We need the glossy top shell of a robot-faced desk vacuum, 50,000 a year. Fan axis at x = y = 0, front at -y, heights from the desk.

- It sits on a band with its top at 41.2, bore radius 36.9, outer radius 39.6, and a 3 mm key at +x.
- Three 2 mm screws come up through posts ending at 43, radius 26.5, at 270°, 30° and 150°; their tips reach 50.9.
- A dark visor lies flush in front: 1.2 thick, outer sphere radius 42.3 about height 24.2, three upright 2 mm studs at (±21, -22) and (0, -20). Its foot is at 41.5; its rear edge lies in a plane that passes in front of the sphere's centre, 21.9 from it measured square to the plane, and leans back 12.5° from upright.
- Behind it, two light guides, 6.2 x 3.6, stand at (±11, -28.2) on height 46, each with a 2.4 mm foot below.
- A 14.9 mm button moves in the crown; its 17.4 mm flange rises to 63.1.
- A cell, 14.3 across, lies along x at y -16.4, height 38.45, and must be kept down.

A hand may lean on it with 100 N.

The visor's sphere continues over the whole shell, so the two surfaces run flush. I mould it in ABS with a 1.5 mm wall, fed through the button's hole; the feed is drilled out there and no gate mark shows.

A lip drops into the band with 0.15 mm of play, and a step carries the load on the band's top. The visible rim stays 0.3 mm higher, as an even shadow line. In front, the wall steps back behind the visor and stays 1.35 mm thick, with pockets that key the light guides and pads for the studs.

The screw bosses are 4 mm across at the tip and take 7.9 mm of screw. Their pilots run on into the wall, against sink marks. Two ribs at x ±17 reach down to the cell. Round the 15.5 mm button hole a collar, about 2.4 mm deep, guides the button and ends at 63.4, 0.3 above its flange when the button is out.

CAD program (build123d, mm):

```python
"""Dome."""

from math import atan2, cos, degrees, hypot, radians, sin, sqrt, tan
from build123d import *

DRAFT, PIN_DRAFT = 0.7, 0.55  # posts, ribs and pockets; cored holes
LEAD_IN = 0.3
FRONT = 270  # bearing of the face, from +x
UP = (Align.CENTER, Align.CENTER, Align.MIN)
PILOT_D = 1.6
HOOK_ANGLES = (FRONT, FRONT + 120, FRONT + 240)
DECK_Z = 30.3
KEY_W, PLAY = 3, 0.15
DOME_POST_R = 26.5
DOME_POST_Z = 43
BAND_TOP_Z = 41.2
BAND_BORE_R = 36.9
DOME_R, DOME_CENTRE_Z, DOME_RIM_Z, DOME_STEP_R = 42.3, 24.2, 41.5, 37.7
DOME_IN_R = DOME_R - 1.5
LIP_IN_R, LIP_Z, DOME_BOSS_D = 35.6, 39, 4
VISOR_LEAN, VISOR_OFFSET, VISOR_SEAM = 12.5, 21.9, 0.05
VISOR_IN_R = DOME_R - 1.2
BACKING_R, BURIED_R = VISOR_IN_R - 1.35, DOME_IN_R + 0.1  # the wall behind the visor; where bosses end in either wall
STAKES = ((-21, -22), (0, -20), (21, -22))
STAKE_D = 2
STAKE_PAD_D = 4.6
EYE_X = 11
EYE_Y = -28.2
DIFFUSER_L, DIFFUSER_W, DIFFUSER_Z, DIFFUSER_FOOT = 6.2, 3.6, 46, (2.4, 1.6)  # the foot ends 0.5 over the LED
EYE_POCKET_WALL = 1
BUTTON_HOLE_D = 15.5
BUTTON_TOP_Z = 65.9
COLLAR_Z, COLLAR_T = 63.4, 1.1  # the dome's collar is 2.4 deep, so the button's edge is still 1.7 inside it when fully pressed
CELL_D = 14.3
CELL_L = 52
CELL_Y = -16.4
SADDLE_X = 17
CELL_PAD, CELL_PAD_SQUEEZE = (24, 8, 1.5), 0.5
CELL_Z = DECK_Z + CELL_PAD[2] - CELL_PAD_SQUEEZE + CELL_D / 2


def polar(r, angle):
    return r * cos(radians(angle)), r * sin(radians(angle))


def lean(height, angle=DRAFT):
    return height * tan(radians(angle))


def on_sphere(sphere_r, r):
    """Height of a sphere about the dome's centre, r from the axis."""
    return DOME_CENTRE_Z + sqrt(sphere_r**2 - r**2)


def across_sphere(sphere_r, z):
    return sqrt(sphere_r**2 - (z - DOME_CENTRE_Z) ** 2)


DOME_POSTS = [polar(DOME_POST_R, a) for a in HOOK_ANGLES]
EYES = [Pos(x, EYE_Y) * Rot(0, 0, degrees(atan2(EYE_Y, x))) for x in (-EYE_X, EYE_X)]


def profile(*corners, plane=Plane.XZ):
    """A section from corners (u, z) or (u, z, fillet radius)."""
    with BuildSketch(plane) as section:
        Polygon(*[c[:2] for c in corners], align=None)
        for u, z, radius in (c for c in corners if len(c) == 3):
            fillet(section.vertices().sort_by_distance((u, z))[0], radius)
    return section.sketch


def post(at, d, root_z, tip_z, foot=0):
    """A drafted round post, d across at its tip, with a fillet of radius `foot` at its root."""
    root_r = d / 2 + lean(abs(tip_z - root_z))
    sunk_z = root_z + (-0.1 if tip_z > root_z else 0.1)
    root = [(0, sunk_z), (root_r + foot + 0.1, sunk_z), (root_r + foot + 0.1, root_z), (root_r, root_z, foot)] if foot else [(0, root_z), (root_r, root_z)]
    with BuildPart(mode=Mode.PRIVATE) as solid:
        revolve(profile(*root, (d / 2, tip_z), (0, tip_z)), Axis.Z)
    return Pos(*at) * solid.part


def bore(at, d, mouth_z, end_z, draft=0, lead_in=LEAD_IN):
    """A hole, d across behind the lead-in at its mouth."""
    throat_z = mouth_z + (lead_in if end_z > mouth_z else -lead_in)
    with BuildPart(mode=Mode.PRIVATE) as solid:
        revolve(profile((0, mouth_z), (d / 2 + lead_in, mouth_z), (d / 2, throat_z), (d / 2 - lean(abs(end_z - throat_z), draft), end_z), (0, end_z)), Axis.Z)
    return Pos(*at) * solid.part


def pilot(at, mouth_z, end_z):
    """The cored hole for a tapping screw."""
    return bore(at, PILOT_D, mouth_z, end_z, PIN_DRAFT)


def rib(at, size_x, size_y, root_z, tip_z):
    """A drafted rib, of that size at its tip."""
    grow = 2 * lean(abs(tip_z - root_z))
    with BuildPart(mode=Mode.PRIVATE) as solid:
        with BuildSketch(Plane.XY.offset(root_z)):
            Rectangle(size_x + grow, size_y + grow)
        extrude(amount=abs(tip_z - root_z), dir=(0, 0, 1 if tip_z > root_z else -1), taper=DRAFT)
    return Pos(*at) * solid.part


def ball(sphere_r, from_z=DOME_CENTRE_Z):
    """A sphere about the dome's centre, from a height upward."""
    with BuildPart(mode=Mode.PRIVATE) as solid:
        with BuildSketch(Plane.XZ):
            with Locations((0, DOME_CENTRE_Z)):
                Circle(sphere_r)
            with Locations((0, from_z)):
                Rectangle(2 * sphere_r, 2 * sphere_r, align=(Align.MIN, Align.MIN), mode=Mode.INTERSECT)
        revolve(axis=Axis.Z)
    return solid.part


def face_shell(inner_r, outer_r, offset):
    """A spherical shell above the dome's rim, in front of the leaning plane that bounds the visor."""
    normal = Vector(0, -cos(radians(VISOR_LEAN)), sin(radians(VISOR_LEAN)))
    with BuildPart(mode=Mode.PRIVATE) as shell:
        add(ball(outer_r, DOME_RIM_Z))
        add(ball(inner_r), mode=Mode.SUBTRACT)
        split(bisect_by=Plane(Vector(0, 0, DOME_CENTRE_Z) + normal * offset, z_dir=normal), keep=Keep.TOP)
    return shell.part


def stake_seat_z(at):
    return on_sphere(BACKING_R, hypot(*at) + STAKE_PAD_D / 2) - 0.5


def eye_pockets(wall=0):
    """The rooms that key and carry the diffusers, open toward the visor; with a wall, their outsides."""
    grow = 2 * (PLAY + wall)
    with BuildPart(mode=Mode.PRIVATE) as pockets:
        with BuildSketch(Plane.XY.offset(DIFFUSER_Z - wall)):
            with Locations(*EYES):
                SlotOverall(DIFFUSER_L + grow, DIFFUSER_W + grow, rotation=90)
        extrude(amount=12, taper=-DRAFT)
    return pockets.part


hole_r, lip_r = BUTTON_HOLE_D / 2, BAND_BORE_R - PLAY
collar_r = hole_r + COLLAR_T
crown, rim = (hole_r, on_sphere(DOME_R, hole_r)), (across_sphere(DOME_R, DOME_RIM_Z), DOME_RIM_Z)
inner_top, inner_foot = (collar_r + 0.05, on_sphere(DOME_IN_R, collar_r + 0.05)), (LIP_IN_R, on_sphere(DOME_IN_R, LIP_IN_R))
with BuildPart() as dome:
    with BuildSketch(Plane.XZ):
        with BuildLine():
            RadiusArc(crown, rim, DOME_R)
            Polyline(rim, (DOME_STEP_R, DOME_RIM_Z), (DOME_STEP_R, BAND_TOP_Z), (lip_r, BAND_TOP_Z), (lip_r - 0.05, LIP_Z + LEAD_IN),
                     (lip_r - LEAD_IN, LIP_Z), (LIP_IN_R + 0.1, LIP_Z), inner_foot)
            RadiusArc(inner_top, inner_foot, DOME_IN_R)
            Polyline(inner_top, (collar_r, COLLAR_Z), (hole_r + LEAD_IN, COLLAR_Z), (hole_r, COLLAR_Z + LEAD_IN), crown)
        make_face()
    revolve(axis=Axis.Z)
    add(face_shell(BACKING_R, BURIED_R, VISOR_OFFSET - 1.4))  # the wall behind the visor
    add(face_shell(VISOR_IN_R, DOME_R + 1, VISOR_OFFSET - VISOR_SEAM), mode=Mode.SUBTRACT)
    with Locations((BAND_BORE_R - 1, 0, LIP_Z)):
        Box(2, KEY_W + 2 * PLAY, BAND_TOP_Z - LIP_Z, align=UP, mode=Mode.SUBTRACT)  # takes the band's key

    # Screw bosses, stake pads, pockets for the diffusers and the ribs that keep the cell down
    with BuildPart() as inside:
        add([rib((x, CELL_Y), 1, 6, BUTTON_TOP_Z, CELL_Z + CELL_D / 2 - 1) for x in (-SADDLE_X, SADDLE_X)])
        with Locations((0, CELL_Y, CELL_Z)):
            Cylinder(CELL_D / 2, CELL_L, rotation=(0, 90, 0), mode=Mode.SUBTRACT)
        add([post(at, DOME_BOSS_D, BUTTON_TOP_Z, DOME_POST_Z) for at in DOME_POSTS])
        add(eye_pockets(EYE_POCKET_WALL))
        add([post(at, STAKE_PAD_D, BUTTON_TOP_Z, stake_seat_z(at)) for at in STAKES])
        add(ball(BURIED_R), mode=Mode.INTERSECT)
    for at in DOME_POSTS:
        floor_r = (BACKING_R if at[1] < 0 else DOME_IN_R) + 0.3  # cored into the wall, against sinks
        add(pilot(at, DOME_POST_Z, BUTTON_TOP_Z) & ball(floor_r), mode=Mode.SUBTRACT)
    for at in STAKES:
        with Locations((*at, stake_seat_z(at))):
            Cylinder(STAKE_D / 2 + 0.12, 10, align=UP, mode=Mode.SUBTRACT)
    add(eye_pockets(), mode=Mode.SUBTRACT)
    with BuildSketch(Plane.XY.offset(DIFFUSER_Z)):
        with Locations(*EYES):
            Circle(DIFFUSER_FOOT[0] / 2 + 0.2)
    extrude(amount=-EYE_POCKET_WALL, mode=Mode.SUBTRACT)

result = dome.part
```
